- The moving half of a clamp that lifts furniture panels by one edge, against five fixed fingers.
- Datum: the tool flange's centre; X forward, Y along the panel's edge.
- Fixed fingers: at Y 0, ±125 and ±250, 30 mm wide up to X 215, then narrowing to 16 mm at the tips, at X 268.
- Five rubber pads, 28 mm wide and 8 mm thick, go underneath opposite them, from X 140 to 264. They press on the panel from X 195 on.
- Two cylinders push from above, with M8 threads at X 65, Y ±142 and ±198.
- Two guide angles stand on top, X 65 to 115, with M8 threads at X 90, Y ±75 and ±97.
- Guide rails behind reach X 52.5.
- Closing force 750 N in all; the jaw opens 45 mm from its grip.
- The tips enter a rack between stacked panels.
- 300 a year.

One flat comb does the job: a spine for the cylinders and guides, and five teeth for the pads. It is laser-cut from 12 mm 6061-T6, which is light to move, then drilled, and milled at the tips.

The spine runs from X 54, 1.5 mm clear of the rails, to X 115, where the guide angles end. The teeth are 30 mm wide like the fingers' straight part, and end at X 265, just past the pads.

Each tooth presses with 150 N, centred 115 mm from its root. That is 17 N m on a section of 30 x 12 mm, or 24 MPa, with a deflection of about 0.3 mm, which the pads even out. The inner corners have a 6 mm radius.

The tips are tapered on top at 20° down to 5 mm, to lead them in between panels. With the pads, they are 13 mm high at the nose and 20 mm behind the taper. They go in with the jaw open, so the rack must leave room for that and for the 45 mm of travel: with the 12 mm fingers, 77 mm in all, shared between the gaps above and below the panel, plus play. The underside stays flat for gluing the pads. Eight 9 mm holes match the threads above.

The part in CadQuery (millimetres):

```python
"""Jaw. X and Y count from the tool flange's centre, Z up from the jaw's own underside."""

import math
import cadquery as cq

CLEAR = {3: 3.4, 4: 4.5, 5: 5.5, 6: 6.6, 8: 9, 10: 11, 12: 13.5, 16: 17.5, 20: 22}


def both(*points):
    """The points and their mirror images across the first coordinate's axis."""
    return [(a, side * b) for a, b in points for side in (1, -1)]


def moved(points, centre):
    return [(centre[0] + a, centre[1] + b) for a, b in points]


ADAPTER_T = 20
BACK_T = 15
BAR_T = 12
BACK_FRONT = ADAPTER_T + BACK_T
FINGER_Y = (-250, -125, 0, 125, 250)
CYLINDER_Y = (-170, 170)
JAW_SCREWS = both((0, 28))
CYLINDER_X = BACK_FRONT + 30
RAIL_Y = (-86, 86)
CARRIAGE_FACE = BACK_FRONT + 30
JAW_ANGLE, JAW_ANGLE_SCREWS = (50, 80, 12), both((90, 11))  # foot, upright, wall
JAW_BACK, JAW_ROOT = 54, CARRIAGE_FACE + JAW_ANGLE[0]
TIP_BEVEL = 20
TIP_LAND = 5
JAW_TIP = 265

screws = [p for y in CYLINDER_Y for p in moved(JAW_SCREWS, (CYLINDER_X, y))]
screws += [p for y in RAIL_Y for p in moved(JAW_ANGLE_SCREWS, (0, y))]

fingers = (
    cq.Workplane("XY")
    .pushPoints([((JAW_ROOT + JAW_TIP) / 2, y) for y in FINGER_Y])
    .rect(JAW_TIP - JAW_ROOT, 30)
    .extrude(BAR_T)
)

blank = (
    cq.Workplane("XY")
    .moveTo((JAW_BACK + JAW_ROOT) / 2, 0)
    .rect(JAW_ROOT - JAW_BACK, FINGER_Y[-1] - FINGER_Y[0] + 30)
    .extrude(BAR_T)
    .union(fingers)
)
blank = blank.edges("|Z").filter(lambda e: abs(e.Center().x - JAW_ROOT) < 0.01).fillet(6)
blank = blank.edges("(<X or >X) and |Z").fillet(4)
blank = blank.faces(">Z").workplane(origin=(0, 0, BAR_T)).pushPoints(screws).hole(CLEAR[8])

rise = BAR_T - TIP_LAND
run = rise / math.tan(math.radians(TIP_BEVEL))
bevel = (
    cq.Workplane("XZ")
    .polyline([
        (JAW_TIP + run, TIP_LAND - rise),
        (JAW_TIP + run, TIP_LAND + 2 * rise),
        (JAW_TIP - 2 * run, TIP_LAND + 2 * rise),
    ])
    .close()
    .extrude(FINGER_Y[-1] + 30, both=True)
)

result = blank.cut(bevel)
```
